Water container for one end of a window robot; at least 20 ml, please. Positions: x outward from the robot's middle, y from its centreline, z from the glass.

A separate floor closes it from below at z 18.3 and carries a felt, 13 x 59.6 x 12 mm. Water leaves by a 7.2 mm wick to a mist disc. The disc sits in a rubber sleeve, 20.6 mm outside and 11.8 mm long, on the axis y 0, z 33. The sleeve's outer end is at x 99.8. It has a 3.6 mm wide, 3 mm deep key on its +y side and lets wires out by a 2.4 mm slot opposite. A cover panel presses on it, held by two 2.2 mm screws at y ±17.5, z 28, seated at x 97.

Filling is from above at x 78.5: a plug with a 9.5 mm stem, its head seated at z 55, through a 12.9 mm hole in the roof, whose underside is at z 53.2. The battery's wall reaches x 67.6. 100,000 a year.

A box that is open at the bottom can be moulded with one plain core, and ABS welds tight to a floor of the same plastic. Injection moulding in clear ABS it is. Inside, about 15 x 62 x 29 mm gives 27 ml.

The box is 19 mm deep, 66 mm wide and 30.7 mm high, with walls of about 1.8 mm, and its back at x 69 clears the battery. A 12 mm neck rises through the roof to z 55. Its 9 mm bore squeezes the plug's stem by a quarter of a millimetre all round.

All that belongs to the spray stands on the front, so one slide in the mould forms it. The socket is 11.8 mm deep and 20 mm wide, which squeezes the sleeve by 0.3 mm all round. It has a notch for the key and a slot for the wires. A 7 mm hole in its floor grips the wick. Two bosses beside it, 9 mm long, take the panel's screws, so panel, disc and tank stay in line whatever the shell does.

The part in build123d (millimetres):

```python
"""Tank."""

import math
from functools import cache
from build123d import *

DRAFT, FINE_DRAFT = 1, 0.6
THIN = 1.8
SMALL_PILOT = 1.7
SMALL_BOSS = 4.6
COVE, RIB_COVE = 0.9, 0.6  # radii of inside corners: between walls, and at the roots of ribs and small bosses
HALF = 103.5  # half the robot's side; here it only makes the auxiliary floor in blended() larger than the part
TOP_Z = 56
NOZZLE_Z = 33
PANEL_SCREW_AT = (17.5, 28)
PANEL_SEAT_X = 97
TANK_X0, TANK_X1, TANK_W, TANK_Z0, TANK_Z1 = 69, 88, 66, 18.3, 49  # 27 ml each
FILL_D = 9
NECK_D = 12
FILL_X = (TANK_X0 + TANK_X1) / 2
SOCKET_D = 23.4
SOCKET_BORE = 20
SOCKET_H = 11.8
WICK_D = 7
WIRE_SLOT = 2.4
SEAL_KEY_W, SEAL_KEY_H = 3.6, 3  # clocks the slanting disc in its socket
PLUG_RECESS = 1
BOTTOM = (Align.CENTER, Align.CENTER, Align.MIN)


def edges_at(shape, z):
    """The edges that lie level at this height."""
    return shape.edges().filter_by(lambda edge: all(abs((edge @ t).Z - z) < 0.001 for t in (0, 0.5, 1)))


def blended(solid, narrow, wide, tip, root):
    """A drafted solid between two heights: rounded with tip at its narrow end, and coved with root into the floor at its wide end."""
    if tip:
        solid = solid.fillet(tip, edges_at(solid, narrow))
    if root:
        plan = Face.make_rect(8 * HALF, 8 * HALF, level(wide))
        floor = Solid.extrude(plan, (0, 0, wide - narrow))
        standing = solid.fuse(floor).solid()
        solid = standing.fillet(root, [e for e in edges_at(standing, wide) if e.length < 7 * HALF or e.geom_type != GeomType.LINE]).cut(floor).solid()
    return solid


def pull(sketch, amount, draft=DRAFT, mode=Mode.ADD, tip=0, root=0):
    """Extrudes a level sketch up or down, thinning by the draft as it goes; tip and root are radii at its narrow and its wide end."""
    solids = []
    for face in sketch.faces():
        solid, z = Solid.extrude(face, (0, 0, amount)), face.center().Z
        if draft:
            sides = [f for f in solid.faces() if f.bounding_box().size.Z > abs(amount) / 2]
            solid = solid.draft(sides, Plane(face.center(), z_dir=(0, 0, amount)), draft)
        solids.append(blended(solid, *((z, z + amount) if draft < 0 else (z + amount, z)), tip, root))
    add(solids, mode=mode)


def level(z):
    return Plane.XY.offset(z)


def rounds(places, d, z0, z1, draft=0, mode=Mode.ADD, tip=0, root=0):
    """Round bosses that are d across at z0 and, with draft, grow toward z1; tip and root are radii at z0 and z1."""
    r0, r1, high, low = d / 2, d / 2 + abs(z1 - z0) * math.tan(math.radians(draft)), abs(z1 - z0), level(min(z0, z1))
    boss = Solid.make_cone(*((r0, r1) if z0 < z1 else (r1, r0)), high, low) if draft else Solid.make_cylinder(r0, high, low)
    with Locations(*places):
        add(blended(boss, z0, z1, tip, root), mode=mode)


def holes(places, d, z0, z1, draft=0, tip=0):
    rounds(places, d, z0, z1, draft, Mode.SUBTRACT, tip)


def block(x0, x1, y0, y1, z0, z1, r=0, draft=DRAFT, mode=Mode.ADD, tip=0, root=0):
    """A rectangle with corners of radius r at z0, pulled to z1."""
    with BuildSketch(level(z0)) as plan:
        span(x0, x1, y0, y1, r)
    pull(plan.sketch, z1 - z0, draft, mode, tip, root)


def span(x0, x1, y0, y1, r=0, mode=Mode.ADD):
    with Locations(((x0 + x1) / 2, (y0 + y1) / 2)):
        if r:
            RectangleRounded(abs(x1 - x0), abs(y1 - y0), r, mode=mode)
        else:
            Rectangle(abs(x1 - x0), abs(y1 - y0), mode=mode)


def slope(length, degrees=DRAFT):
    return length * math.tan(math.radians(degrees))


CENTRE = [(0, 0)]
PANEL_SCREWS = [(s * PANEL_SCREW_AT[0], PANEL_SCREW_AT[1]) for s in (-1, 1)]
NECK_Z = TOP_Z - PLUG_RECESS


def tank_room(top, inset=0.0):
    block(TANK_X0 + THIN + inset, TANK_X1 - THIN + 0.3 - inset, THIN + inset - TANK_W / 2, TANK_W / 2 - THIN - inset, TANK_Z0, top, 2.2 - inset / 2,
          mode=Mode.SUBTRACT, tip=COVE)


@cache
def make_tank():
    """Open toward its floor; a side core forms the front with the atomiser's socket and the panel's bosses."""
    front, reach = Plane.YZ.offset(TANK_X1), PANEL_SEAT_X - TANK_X1
    with BuildPart() as tank:
        block(TANK_X0, TANK_X1 + 5, -TANK_W / 2, TANK_W / 2, TANK_Z0, TANK_Z1, 4)
        fillet(tank.faces().sort_by(Axis.Z)[-1].edges(), 0.8)
        split(bisect_by=front, keep=Keep.BOTTOM)
        tank_room(TANK_Z1 - THIN)
        rounds([(FILL_X, 0)], NECK_D, NECK_Z, TANK_Z1, FINE_DRAFT, root=RIB_COVE)
        holes([(FILL_X, 0)], FILL_D, NECK_Z, TANK_Z1 - THIN, FINE_DRAFT)
        with Locations(front.location * Pos(0, NOZZLE_Z)):
            rounds(CENTRE, SOCKET_D - 2 * slope(SOCKET_H, FINE_DRAFT), SOCKET_H, 0, FINE_DRAFT, root=COVE)
            holes(CENTRE, SOCKET_BORE - slope(SOCKET_H, FINE_DRAFT), 0, SOCKET_H, FINE_DRAFT, RIB_COVE)
            Cylinder(WICK_D / 2, 3 * THIN, mode=Mode.SUBTRACT)
        with Locations(front.location * Pos(-SOCKET_D / 2, NOZZLE_Z, SOCKET_H - 4)):
            Box(5, WIRE_SLOT, SOCKET_H, align=BOTTOM, mode=Mode.SUBTRACT)
        with Locations(front.location * Pos(SOCKET_D / 2, NOZZLE_Z, SOCKET_H - SEAL_KEY_H - 0.2)):
            Box(5, SEAL_KEY_W, SOCKET_H, align=BOTTOM, mode=Mode.SUBTRACT)
        with Locations(*[front.location * Pos(*at) for at in PANEL_SCREWS]):
            rounds(CENTRE, SMALL_BOSS, reach, 0, FINE_DRAFT, root=RIB_COVE)
            Cone(SMALL_PILOT / 2 - 0.07, SMALL_PILOT / 2 + 0.03, reach, align=BOTTOM, mode=Mode.SUBTRACT)
    return tank.part


result = make_tank()
```
